A camera gimbal hangs on four rubber isolators under the nose of a drone. This part carries the isolators and joins them to the deck above. Datum: the point where the gimbal's axes meet; x aft, y across, z up.

- Deck underside at z = 181, with 4.5 mm holes at x = -24, y = ±22. Screws come from above.
- A cable grommet, 17 mm across, sits in the deck at x = 0, y = 0. Four 3 mm leads run straight down from it into the gimbal.
- Isolators: tops at z = 143, each with an M3 stud 5 mm long pointing up, at x = ±27, y = ±29.
- Hanging mass 0.7 kg, centred at x = 10. A 12 g landing makes that 82 N.
- Visible from outside, and touched by hands.
- 40 a year.

There are 38 mm between the deck and the isolators, and leads must pass down the middle. A C-shaped strip, open to the rear, leaves that space free. It is laser-cut from 2 mm 5052-H32 and bent twice, then tumbled and anodised because hands touch it. Tumbling only breaks the edges, and square corners would leave four points of 2 mm sheet where hands go. So the free corners of lip and shelf are rounded to 5 mm in the blank.

The web stands at x = -46, ahead of the isolators. The upper lip runs back to x = -10 and stops 1.5 mm short of the cable grommet. The lower shelf, 76 mm wide, runs to x = 38 over all four isolators, with a 40 mm hole for the leads.

The load hangs 55 mm behind the web: 82 N x 0.055 m = 4.5 N·m. Over 76 x 2² / 6 = 51 mm³ that is 89 MPa, about half of the alloy's yield.

Loose nuts inside the C would each have to be held with a spanner from the side, so clinch nuts are pressed in: two M4 in the lip for the deck screws, and four M3 in the shelf for the isolators' studs.

The part in build123d (millimetres):

```python
"""Gimbal hanger."""

from build123d import *

ARM_Z = 585
CLINCH_HOLE = 5.4
SMALL_CLINCH_HOLE = 4.2
DECK, DECK_GAP = 2, 60
DECK_LOW = ARM_Z - DECK_GAP // 2
DECK_UNDER = DECK_LOW - DECK
GIMBAL_AT = (-472, 0, 372)
GIMBAL_SHEET, PLATE_Z, PLATE_SIZE, DAMPER, DAMPERS = 2, 125, 76, (13, 16), [(x, y) for x in (-27, 27) for y in (-29, 29)]
HANGER_WEB, HANGER_LIP, HANGER_SCREWS = -46, -10, [(-24, -22), (-24, 22)]
HANGER_ROUND = 5  # the free corners of lip and shelf, for hands
STANDING = (Align.CENTER, Align.CENTER, Align.MIN)


def outline(points, plane=Plane.XY, radius=0):
    """A polygon with rounded corners; a third number gives a corner a radius of its own."""
    radii = [p[2] if len(p) > 2 else radius for p in points]
    with BuildSketch(plane) as sketch:
        Polygon(*[p[:2] for p in points], align=None)
        for size in sorted(set(radii) - {0}):
            corners = sketch.vertices()
            fillet([corners.sort_by_distance((*p[:2], 0))[0] for p, r in zip(points, radii) if r == size], size)
    return sketch.sketch


def boss(d, start, end, spots=((0, 0),), plane=Plane.XY, mode=Mode.ADD):
    with Locations(*[plane.location * Pos(u, v, min(start, end)) for u, v in spots]):
        Cylinder(d / 2, abs(end - start), align=STANDING, mode=mode)


def hole(d, start, end, spots=((0, 0),), plane=Plane.XY):
    boss(d, start, end, spots, plane, Mode.SUBTRACT)


def sheet_section(points, thickness, plane):
    """A bent strip: points run along one face with the metal on their left; each corner has its inside radius as a third number."""
    ways = [(Vector(*b[:2]) - Vector(*a[:2])).normalized() for a, b in zip(points, points[1:])]
    near, far = [], []
    for point, before, after in zip(points, [ways[0], *ways], [*ways, ways[-1]]):
        mitre = Vector(0, 0, thickness).cross(before + after) / (1 + before.dot(after))
        left = before.cross(after).Z > 0
        near.append((*point[:2], *[r + thickness * left for r in point[2:]]))
        far.append((point[0] + mitre.X, point[1] + mitre.Y, *[r + thickness * (not left) for r in point[2:]]))
    return outline(near + far[::-1], plane)


low, top, t = PLATE_Z + GIMBAL_SHEET + DAMPER[1], DECK_UNDER - GIMBAL_AT[2], GIMBAL_SHEET
with BuildPart() as hanger:
    extrude(sheet_section([(HANGER_LIP, top), (HANGER_WEB, top, t), (HANGER_WEB, low, t), (PLATE_SIZE / 2, low)], t, Plane.XZ), PLATE_SIZE / 2, both=True)
    fillet(hanger.edges().filter_by(Axis.Z).filter_by_position(Axis.X, HANGER_LIP - 1, PLATE_SIZE / 2 + 1), HANGER_ROUND)
    hole(SMALL_CLINCH_HOLE, low, low + t, DAMPERS)
    hole(40, low, low + t)
    hole(CLINCH_HOLE, top - t, top, HANGER_SCREWS)

result = hanger.part
```
